A ferrite ring inside an acid pump's impeller has to be sealed in plastic on all sides. That takes two mouldings, and this is the first. Distances run from the ring's front face toward its rear.

- Magnet ring: 22 mm bore, 50 mm outside, 45 mm long.
- The second moulding, in glass-filled polypropylene, covers the ring's front and outside. It then folds over the rear between 47 and 49 mm, inward to 24 mm diameter.
- The two mouldings must fuse and stay tight at 2.1 bar without glue.
- In the second mould, the magnet is held only by this part's bore.
- Rear bearing: its collar seats at 49 mm. Going forward, it is 16.09 mm across for 9 mm, then has a 15 mm tail that ends 14 mm from the collar, with a flat 6.5 mm from the axis. It must not turn.
- A fixed 9.9 mm spindle passes through, with flushing liquid round it.
- Dilute hydrochloric and sulphuric acid, 0 to 80 °C.
- Yearly need: 6,000.

If the magnet were covered in one shot, the pins that hold it would leave holes in the skin. This first shot covers only the bore and the rear face, while the mould grips the ring by its outside. The second can then hold it by the lined bore.

The material is the same glass-filled polypropylene as the second shot, because only like plastics melt together well. A thick cold surface would chill the new melt, so three thin ribs stand where the two meet. One is 2 mm high on the front end; two are 1 mm high on the rear disc. They are only 0.6 mm wide at the top, melt readily and close the path to the magnet.

The rear disc is 2 mm thick. The bearing's seat is bored to 16 mm after moulding, which gives 0.09 mm of press and leaves a 3 mm wall. A moulded flat beyond it keys the bearing's tail. Further in, the hole is at least 12.5 mm wide, so 1.3 mm stays open round the spindle.

CAD program (CadQuery, mm):

```python
"""Capsule liner. The first shot over the driven magnet: its bore and rear face."""

import cadquery as cq

BUSH_D = 16
BUSH_SEAT = 10
BUSH_FLAT = 6.5
BUSH_L = 14
MAGNET_X = 99
MAGNET_L = 45
DRIVEN_ID = 22
DRIVEN_OD = 50
SKIN = 2
CAPSULE_END_X = MAGNET_X + MAGNET_L + 2 * SKIN


def turned(*corners):
    """A body about z, from its half section (r, z)."""
    return cq.Workplane("XZ").polyline(corners).close().revolve(360, (0, 0, 0), (0, 1, 0))


def bush_pocket(depth, bored):
    """The hole through the impeller, from one end: a bored seat, then a moulded flat that keys the sleeve bearing."""
    mouth, key = BUSH_D / 2 - 0.2, BUSH_FLAT + 0.1
    pocket = turned(
        (0, 0), (mouth, 0), (mouth - 0.2, BUSH_L + 1), (key - 0.1, BUSH_L + 1), (key - 0.35, depth), (0, depth)
    )
    flat = (
        cq.Workplane("XY")
        .box(BUSH_D, 4, depth, centered=(True, True, False))
        .translate((0, key + 2, BUSH_SEAT + 1))
    )
    pocket = pocket.cut(flat)
    if bored:
        pocket = pocket.union(
            turned((0, 0), (BUSH_D / 2 + 0.5, 0), (BUSH_D / 2, 0.5), (BUSH_D / 2, BUSH_SEAT + 0.5), (0, BUSH_SEAT + 0.5))
        )
    return pocket


def melt_rib(r, z, rise):
    """A thin ring on the first shot, which the second melts into."""
    return turned((r - 0.8, z), (r + 0.8, z), (r + 0.3, z + rise), (r - 0.3, z + rise))


def liner_body():
    back, end = MAGNET_L + SKIN, MAGNET_L + 2 * SKIN
    return (
        turned(
            (0, 0),
            (DRIVEN_ID / 2, 0),
            (DRIVEN_ID / 2, MAGNET_L),
            (DRIVEN_OD / 2, MAGNET_L),
            (DRIVEN_OD / 2, back),
            (12, back),
            (11.5, end),
            (0, end),
        )
        .union(melt_rib(9, 0, -SKIN))
        .union(melt_rib(16, back, SKIN / 2))
        .union(melt_rib(21, back, SKIN / 2))
    )


bored = True

end = CAPSULE_END_X - MAGNET_X
pocket = bush_pocket(end, bored).rotate((0, 0, 0), (0, 1, 0), 180).translate((0, 0, end))

result = liner_body().cut(pocket)
```
